Design the piece that hangs a foam column from an adjusting screw in the heel of a prosthetic foot. Zero is the flat underside of the foot's tail, which is spot-faced to 20 mm around the screw.

The screw ends in an M6 × 0.75 stub, 4.5 mm long below zero, with a 1.3 mm undercut at its shoulder. Your part seats against that shoulder and turns with the screw. At the soft end of the setting it must meet the tail squarely and stop the travel. The column is stuck to its lower side; it is 14.4 mm across at the top and has a central recess, 8 mm wide and 3.5 mm deep. It pushes up with about 550 N. A 3 mm key must reach the stub's end from below. During assembly the part has to be held while the screw is tightened. Sweat is present. Annual need: 6,000.

A flanged nut does all of this in one piece. Stainless 303 resists sweat and cuts freely, and turning and tapping in one set-up keeps the stop face square to the thread.

The flange is 14.4 mm across, the same as the column, and 1.5 mm thick. Outside the hub it spreads the load over 113 mm², so 550 N presses the foam with 4.9 MPa. Its top face is the soft stop.

The flange alone would hold only two turns of thread, most of them over the undercut. So an 8 mm hub carries the thread on to the full 4.5 mm, which leaves about 2.8 mm fully engaged between the undercut and the stub's end chamfer. The hub fills the column's recess sideways and gives a collet something to grip in assembly. The thread runs right through, so the key reaches the stub. The hub's lower edge has a 0.4 mm chamfer.

The model, in OpenSCAD:

```openscad
// Pressure plate. Screwed onto the heel screw with threadlocker. Its flange carries the column, and ends the soft setting against the tail; z is 0 there.

$fn = 96;

LEAD_IN = 0.4;
STUB_D = 6;
FLANGE_D = 14.4;
FLANGE_T = 1.5;
HUB_D = 8;
HUB_L = 3;
STUB_L = FLANGE_T + HUB_L;

module nut() {
    rotate_extrude()
        polygon([
            [STUB_D / 2, 0],
            [STUB_D / 2, -STUB_L],
            [HUB_D / 2 - LEAD_IN, -STUB_L],
            [HUB_D / 2, -STUB_L + LEAD_IN],
            [HUB_D / 2, -FLANGE_T],
            [FLANGE_D / 2, -FLANGE_T],
            [FLANGE_D / 2, 0]
        ]);
}

nut();
```
